The robot's hollow head has an opening in its crown, through which we reach the neck screws and the camera. Design the cover for it; ten a year.

Datum: the head's middle, front at -y. The head is round in plan. Its crown is flat at z 149 out to radius 127, then falls away on a 149 mm arc to radius 276 at z 0. The wall is 4 mm.

The opening reaches x ±184 and from y -92 to 246, with corners of 25 mm in front and 150 behind. Tabs under its rim hold M3 threads 5 mm below the surface: two at radius 236, 34 degrees either side of straight back, and two at radius 97, 142 degrees either side.

A radio tag, 46 x 76 with a flat base, is bonded on at y 188, z 144, tilted 17 degrees down to the rear. The cover should continue the head's surface, with nothing to catch a child's fingers. Expect a 50 N push.

The lid has to continue a double-curved head, and ten a year won't carry a tool for it. I print it in PA12, 4 mm thick, to the head's own surface, then fill and paint it.

Its outline follows the opening with a 0.8 mm gap all round, which allows for paint and for the head's scatter but keeps fingers out. At the back the dome is steep, and a vertical cut leaves a sharp lower edge there, so the rim is rounded 1 mm underneath.

Four countersunk M3 screws stand square to the local surface, so their heads lie flush. Under each, a 10 mm boss reaches down 5 mm to the threaded tab, and tightening doesn't bend the shell.

The tag's flat base would rock on the dome. A flat pad, 46 x 76 mm and tilted 17 degrees, rises from the surface under it. It has the tag's full size and its 7 mm corners, so that their sides run flush. A pad of 42 x 70 mm would hide its own edge, but the tag would overhang it by 2 mm at the sides and 3 mm at the ends, 7 to 16 mm above the shell, and a child's fingertip can hook under such a lip.

The model, in build123d:

```python
"""Head lid."""

import math
from functools import cache
from build123d import *

SIDES = ENDS = (1, -1)  # left, right; rear, front
WALL = 4
HEAD_R = 276
HEAD_HALF_H = 149
CROWN_R = HEAD_R - HEAD_HALF_H  # the flat of crown and chin
LID_HALF, LID_FRONT, LID_BACK, LID_FRONT_R, LID_BACK_R, LID_GAP = 184, -92, 246, 25, 150, 0.8
LID_EDGE_R = 1  # under the rim, which meets the steep back of the dome at a sharp angle
LID_REAR_SCREW = (236, 34)
LID_FRONT_SCREW = (97, 142)
LID_SEAT = 5
TAG = (46, 76, 16)
TAG_Y = 188
TAG_Z = 144
TAG_TILT = 17
CLEAR = {3: 3.4, 4: 4.5, 5: 5.5, 6: 6.6, 8: 9, 10: 11}
DOWN = (Align.CENTER, Align.CENTER, Align.MAX)
PLAN = Plane.XY
FACE = Plane.XZ


def cos(degrees):
    return math.cos(math.radians(degrees))


def rect(w, h, r=0, at=(0, 0)):
    with BuildSketch() as sketch:
        with Locations(at):
            RectangleRounded(w, h, r) if r else Rectangle(w, h)
    return sketch.sketch


def discs(d, points=((0, 0),)):
    with BuildSketch() as sketch:
        with Locations(*points):
            Circle(d / 2)
    return sketch.sketch


def outline(*corners):
    """A polygon; a third number rounds that corner."""
    points = [c[:2] for c in corners]
    turn = sum(a[0] * b[1] - a[1] * b[0] for a, b in zip(points, points[1:] + points[:1]))
    with BuildSketch() as sketch:
        Polygon(*(points if turn > 0 else points[::-1]), align=None)
        for x, y, r in [c for c in corners if len(c) > 2 and c[2]]:
            fillet(sketch.vertices().sort_by_distance((x, y, 0))[0], r)
    return sketch.sketch


def mirrored(*half):
    """A polygon from the corners of its right half."""
    return outline(*half, *[(-c[0], *c[1:]) for c in half[::-1]])


def pad(plane, sketch, start, end, mode=Mode.ADD):
    extrude(plane.offset(start) * sketch, amount=end - start, dir=plane.z_dir, mode=mode)


def cut(plane, sketch, start, end):
    pad(plane, sketch, start, end, Mode.SUBTRACT)


def keep(plane, sketch, start=-1500, end=1500):
    pad(plane, sketch, start, end, Mode.INTERSECT)


def drilled(d, depth):
    Cylinder(d / 2, depth, align=DOWN, mode=Mode.SUBTRACT)


def countersunk(d, depth):
    drilled(CLEAR[d], depth)
    Cone(0, 1.12 * d, 1.12 * d, align=DOWN, mode=Mode.SUBTRACT)


@cache
def head_oval(inset=0):
    r, h = HEAD_R - inset, HEAD_HALF_H - inset
    with BuildPart() as oval:
        with BuildSketch(FACE):
            with BuildLine():
                Polyline((CROWN_R, h), (0, h), (0, -h), (CROWN_R, -h))
                ThreePointArc((CROWN_R, -h), (r, 0), (CROWN_R, h))
            make_face()
        revolve(axis=Axis.Z)
    return oval.part


def lid_outline(inset=0):
    return mirrored((LID_HALF - inset, LID_FRONT + inset, LID_FRONT_R - inset), (LID_HALF - inset, LID_BACK - inset, LID_BACK_R - inset))


def on_crown(radius, angle=0):
    """A place on the head's surface, z along its normal; the angle counts from the back."""
    lean = math.degrees(math.asin(max(radius - CROWN_R, 0) / HEAD_HALF_H))
    return Rot(0, 0, angle) * Pos(0, radius, HEAD_HALF_H * cos(lean)) * Rot(-lean, 0, 0)


LID_SCREWS = [on_crown(r, s * angle) for r, angle in (LID_REAR_SCREW, LID_FRONT_SCREW) for s in SIDES]
TAG_SEAT = Pos(0, TAG_Y, TAG_Z) * Rot(-TAG_TILT, 0, 0)

with BuildPart() as lid:
    add(head_oval())
    pad(Plane(TAG_SEAT), rect(*TAG[:2], 7), -20, 0)  # flush with the tag's sides, which leaves no lip for a finger
    add(head_oval(WALL), mode=Mode.SUBTRACT)
    keep(PLAN, lid_outline(LID_GAP), 0)
    upright = lid.faces().filter_by(lambda face: abs(face.normal_at().Z) < 0.01)
    fillet([edge for edge in upright.edges() if head_oval(WALL).shell().distance_to(edge @ 0.5) < 0.01], LID_EDGE_R)
    for place in LID_SCREWS:
        pad(Plane(place), discs(10), -LID_SEAT, -2)
        with Locations(place * Pos(0, 0, -0.1)):
            countersunk(3, LID_SEAT)
        cut(Plane(place), discs(6.72), -0.1, 1)

result = lid.part
```
